Battery packs slide about on a smooth deck. This part stops that: it lies on a quadcopter's top plate, under a pack of up to 45 g that a rubber band holds down.

Datum: craft centre, nose toward -y, sizes in mm. Screw heads, 3.5 across and 1.3 high, stand on the plate at (±9, -25), (±10, -19), (±10, 1) and (±9, 39.5). The pack should not rock on them. The plate has slots 1.7 wide which stay open: at x 0 from y -22.5 to 5 and from 10.5 to 34.3; at x ±4.6 from y -19.3 to 0.6 and from 16.8 to 34.3. The plate is 15.2 wide at its waist, between y -5 and 15, except for two lugs round the screws at y 1.

At full thrust the pack presses with 2.5 N. Sun, dust and grass are normal. It must stay put when the pack comes off. 10,000 a year.

Grip and sunlight point to EPDM rubber. Cutting the mat from plain sheet would be simplest, but a smooth face loses grip once it is dusty. I mould it, so that the tread and the openings come in one step.

The thickness is 1.3 mm, the height of the screw heads, so the pack lies flat across both.

The tread is a field of diamond pits, 1.25 mm on a side and 0.3 mm deep, staggered on a 2.5 mm pitch. They leave 1.0 mm of rubber beneath. A 0.3 mm plain rim keeps the pits off the outline and the slots. All the pits are in the upper face, so one half of the mould carries them and the other is flat. EPDM is hard to glue, so the flat underside is cleaned of mould release and primed before it takes adhesive.

Two 3.9 mm holes clear the heads at (±10, -19). The outline goes round the other six, with a waist 14.4 mm wide. The plate's slots are repeated through the mat.

CAD program (FreeCAD, mm):

```python
"""Battery mat."""

import math

import FreeCAD as App
import Part
from FreeCAD import Vector

VTX_PITCH, VTX_Y = 20.0, -9.0  # four of the plate's screws, on a 20 x 20 mm square, and the y of its middle
VTX_HOLES = [(side * VTX_PITCH / 2, VTX_Y + end * VTX_PITCH / 2) for end in (-1, 1) for side in (-1, 1)]
SLOT_W, SLOT_X = 1.7, 4.6
SLOTS = [(0, -22.5, 5), (0, 10.5, 34.3), *[(side * SLOT_X, *run) for side in (-1, 1) for run in ((-19.3, 0.6), (16.8, 34.3))]]  # x, from y, to y
MAT_T, DIAMOND, DIAMOND_PITCH, DIAMOND_DEEP, MAT_RIM, MAT_HOLE_D = 1.3, 1.25, 2.5, 0.3, 0.3, 3.9
MAT_HALF = [(0, -26.6, 2.2), (4.4, -21, 2.5), (8, -21.6, 2), (10.6, -23.2, 2), (13.6, -19.2, 2.5), (7.2, -5.5, 4), (7.2, 14, 20), (10.9, 36.4, 1)]


def rounded(corners):
    """A face inside corners (x, y, radius)."""
    points = [Vector(x, y, 0) for x, y, _ in corners]
    arcs = []
    for i, point in enumerate(points):
        radius = corners[i][2]
        back = (points[i - 1] - point).normalize()
        ahead = (points[(i + 1) % len(points)] - point).normalize()
        half_angle = back.getAngle(ahead) / 2
        reach = radius / math.tan(half_angle)
        middle = point + (back + ahead).normalize() * (radius / math.sin(half_angle) - radius)
        arcs.append((point + back * reach, middle, point + ahead * reach))
    edges = []
    for i, (start, middle, end) in enumerate(arcs):
        edges.append(Part.Arc(start, middle, end).toShape())
        edges.append(Part.LineSegment(end, arcs[(i + 1) % len(arcs)][0]).toShape())
    return Part.Face(Part.Wire(edges))


def both_sides(half):
    """The corners of a half outline and their mirror images in x = 0."""
    return [*half, *[(-x, y, r) for x, y, r in reversed(half) if x]]


def long_slots(rim=0):
    """The slots, each wider by rim all round."""
    r = SLOT_W / 2 + rim
    slots = []
    for x, start, end in SLOTS:
        low, high = start - rim, end + rim
        a, b = Vector(x - r, low + r, 0), Vector(x + r, low + r, 0)
        c, d = Vector(x + r, high - r, 0), Vector(x - r, high - r, 0)
        slots.append(Part.Face(Part.Wire([
            Part.Arc(a, Vector(x, low, 0), b).toShape(),
            Part.LineSegment(b, c).toShape(),
            Part.Arc(c, Vector(x, high, 0), d).toShape(),
            Part.LineSegment(d, a).toShape(),
        ])))
    return slots


def mat_outline(rim=0):
    """The mat's face, drawn in by rim from every edge."""
    face = rounded(both_sides(MAT_HALF))
    if rim:
        face = face.makeOffset2D(-rim)
    holes = long_slots(rim)
    for x, y in VTX_HOLES[:2]:  # the screw heads seat on the plate, level with the mat
        circle = Part.Circle(Vector(x, y, 0), Vector(0, 0, 1), MAT_HOLE_D / 2 + rim)
        holes.append(Part.Face(Part.Wire([circle.toShape()])))
    return face.cut(holes).Faces[0]


outline = mat_outline()
box, step = outline.BoundBox, DIAMOND_PITCH / 2
columns, rows = range(int(box.XMin / step), int(box.XMax / step) + 1), range(int(box.YMin / step), int(box.YMax / step) + 1)
h = DIAMOND / math.sqrt(2)
diamond = Part.Face(Part.makePolygon([Vector(h, 0, 0), Vector(0, h, 0), Vector(-h, 0, 0), Vector(0, -h, 0), Vector(h, 0, 0)]))
diamonds = [diamond.translated(Vector(i * step, j * step, 0)) for i in columns for j in rows if (i + j) % 2]
tread = Part.makeCompound(diamonds).common(mat_outline(MAT_RIM))
pits = [
    pit.translated(Vector(0, 0, MAT_T - DIAMOND_DEEP)).extrude(Vector(0, 0, DIAMOND_DEEP))
    for pit in tread.Faces
    if pit.Area > DIAMOND**2 / 4
]
mat = outline.extrude(Vector(0, 0, MAT_T)).cut(pits)

result = mat
Part.show(result)
```
